When a chuck jaw is unlocked for resetting, a small sprung detent must hold its 15 N weight, click from tooth gap to tooth gap as a hand slides it, and line up the teeth for locking. It works in a stepped hole, 6 mm across in front and 8.5 mm behind; measured forward from the step, the jaw's tooth tips stand at 12.6 mm when locked and 16.1 mm when unlocked, with gaps 3.8 mm wide at the mouth, and a spring of 8 mm outside diameter pushes from behind with 27 to 34 N. With no jaw in place the detent must stay in its hole and let a new jaw ride over it; it lives in grease with some coolant, and three per chuck make 1,500 a year.

A headed pin follows the jaw's teeth through 3.5 mm of unlocking and stops by itself when the jaw is gone. It is turned from O1 tool steel bar, then hardened and ground, because its point rubs over tooth edges at every reset.

The 90 degree point ends in a 1.5 mm flat and sinks about 1.2 mm into a gap. Its 45 degree flanks let a hand push the jaw on. Even at 27 N the spring holds more than the jaw's 15 N.

The shank is 17.5 mm long up to the head. The unlocked point needs 16.1 + 1.2 = 17.3 mm, so the head stops just after that. With no jaw in, the point stands 1.4 mm past the tooth tips. That is less than the 2.15 mm cone, so a new jaw meets only the slope.

The shank has 0.2 mm of play, and the 8 mm head seats the spring.

The part in FreeCAD (millimetres):

```python
"""Jaw pin."""

import FreeCAD as App
import Part
from FreeCAD import Vector

PIN_D = 6
PIN_L = 17.5
PIN_TIP = 1.5
PIN_HEAD = 8
PIN_HEAD_H = 4
LOOSE = 0.2  # play of pins in drilled holes


def pointed(hole, length, tip):
    """A pin that slides in a hole, with a 90 degree point whose land lies at z = 0."""
    d = hole - LOOSE
    point_h = (d - tip) / 2
    shank = Part.makeCylinder(d / 2, length - point_h, Vector(0, 0, -length))
    point = Part.makeCone(d / 2, tip / 2, point_h, Vector(0, 0, -point_h))
    return shank.fuse(point)


head = Part.makeCylinder(PIN_HEAD / 2, PIN_HEAD_H, Vector(0, 0, -PIN_L - PIN_HEAD_H))
pin = pointed(PIN_D, PIN_L, PIN_TIP).fuse(head).removeSplitter()

result = pin
Part.show(result)
```
